A worm gearbox needs a flange that holds the worm's bearing in place and carries the next gear unit with its motor. Take z = 0 at the box's input face, positive outward. The box has a 54.99 mm bore and six M6 threads on an 82 mm circle. In the bore lies a taper bearing's cup, with a 1 mm shim whose outer face is at z = -7; the worm pushes on it with 2,500 N. The worm's 30 mm journal ends at z = 22 and runs in a 30 x 47 x 7 seal. The next unit seats at z = 28 with an IEC 80 B14 face: 120 mm across, an 80 mm spigot 3 mm high, and four blind M6 threads on 100 mm, at 45 degrees to the first box thread. Oil inside, wash water outside. Yearly need: 10,000.

Two bolt patterns and a thrust face decide this part. It is die cast in A380 and turned on its seats.

A 54.96 mm spigot enters the box and ends at z = -7 on the shim. A groove in the spigot holds a 2 mm O-ring; there, at its thinnest, the spigot carries the 2,500 N at about 4.4 MPa. The seal sits in a 47 mm bore behind it.

The six box screws sink into pockets and seat at z = 8, so the next unit's face passes over them. That unit's threads are blind, so its screws must come from the box side. The outer flange is 7.5 mm thick, and its back stands 20.5 mm off the box: just enough to bring in a 16 mm screw with a 4 mm head. Two notches in the rim let a fitter prise the units apart.

The joint at z = 28 is bare metal, so wash water can seep into the hollow behind it. With no way out, it would rise to the worm's seal, whose turning shaft draws it into the oil. A 5 mm drain hole at z = 14 therefore lets it out, drilled radially through the wall between box and outer flange, at the bottom as mounted and midway between two box screws. The hole's inner edge lies 17 mm below the worm's journal. Both bolt patterns also fit with the flange upside down, so the fitter must see that the hole points down.

The part in CadQuery (millimetres):

```python
"""Input flange."""

import math
import cadquery as cq

STOCK = 0.5  # on the machined faces of die castings
PLAY = 0.04  # off the diameter of a spigot
CLEAR = {3: 3.4, 4: 4.5, 5: 5.5, 6: 6.6, 8: 9}
B32006 = (30, 55, 17, 13)
INPUT_CIRCLE = 82
INPUT_LONG = 28
INPUT_FLANGE = 7.5
INPUT_GROOVE = (B32006[1] - 3.1, -4.65, 2.65)
B14_80 = (120, 100, 80, 3)
DRAIN = (5, 14)  # diameter, z; it points to -y, which is down as mounted


def turned(*profile):
    """A closed (r, z) profile revolved about z."""
    return cq.Workplane("XZ").polyline(profile).close().revolve(360, (0, 0, 0), (0, 1, 0))


def rod(*profile):
    """All between the axis and an open (r, z) profile."""
    return turned((0, profile[0][1]), *profile, (0, profile[-1][1]))


def beyond(profile, way):
    """What a lathe tool takes off: all on one side of a profile, toward +z or -z."""
    far = way * 300
    return turned((profile[0][0], far), *profile, (profile[-1][0], far))


def ring(inner, outer, z, long):
    return turned((inner / 2, z), (outer / 2, z), (outer / 2, z + long), (inner / 2, z + long))


def at_input_holes(body):
    places = cq.Workplane("XY").polarArray(INPUT_CIRCLE / 2, 0, 360, 6)
    return places.eachpoint(lambda place: body.val().moved(place))


INPUT_BACK, INPUT_SEAT, INPUT_SEAL = INPUT_LONG - INPUT_FLANGE, 8, (30, 47, 7)
INPUT_SPIGOT_CUT = [(21, -7), (B32006[1] / 2 - 0.6, -7), ((B32006[1] - PLAY) / 2, -6.4), ((B32006[1] - PLAY) / 2, 0), (50, 0)]
INPUT_FACE_CUT = [(61, INPUT_LONG), (B14_80[2] / 2, INPUT_LONG), (B14_80[2] / 2, INPUT_LONG - 3.5), (30, INPUT_LONG - 3.5)]
INPUT_BORE_CUT = [(INPUT_SEAL[1] / 2 + 0.6, 10), (INPUT_SEAL[1] / 2, 9.4), (INPUT_SEAL[1] / 2, 2), (20, 2)]


def input_flange_casting():
    face = INPUT_LONG + STOCK
    flange = rod((27.9, -7.5), (28.1, -STOCK), (36, -STOCK), (37, INPUT_BACK), (58.8, INPUT_BACK), (59.8, INPUT_BACK + 1), (B14_80[0] / 2, face))
    flange = flange.union(at_input_holes(rod((7.5, -STOCK), (8, INPUT_BACK))))
    flange = flange.cut(
        rod((22.3, -7.5), (21.9, 2.5), (23, 2.5), (23.2, 10), (28, 10), (28.3, 5), (32, 5), (32.7, 25), (39.5, 25), (39.6, face))
    )
    flange = flange.cut(at_input_holes(rod((5.4, INPUT_SEAT), (5.9, face))))

    # notches to prise the stages apart
    draft = 2 * 4.5 * math.tan(math.radians(3))
    notch = (
        cq.Workplane("XY", origin=(60, 0, face - 4.5))
        .rect(12 - draft, 10 - draft)
        .workplane(offset=4.5)
        .rect(12, 10)
        .loft(ruled=True)
    )
    return flange.cut(notch).cut(notch.mirror("YZ"))


flange = (
    input_flange_casting()
    .cut(beyond(INPUT_SPIGOT_CUT, -1))
    .cut(beyond(INPUT_FACE_CUT, 1))
    .cut(beyond(INPUT_BORE_CUT, 1))
    .cut(ring(INPUT_GROOVE[0], 60, *INPUT_GROOVE[1:]))
    .cut(cq.Workplane("XZ", origin=(0, -30, DRAIN[1])).circle(DRAIN[0] / 2).extrude(10))  # lets out water that seeps in at the joint
)

result = (
    flange.copyWorkplane(cq.Workplane("XY", origin=(0, 0, INPUT_LONG)))
    .polarArray(INPUT_CIRCLE / 2, 0, 360, 6)
    .hole(CLEAR[6])
    .polarArray(B14_80[1] / 2, 45, 360, 4)
    .hole(CLEAR[6])
)
```
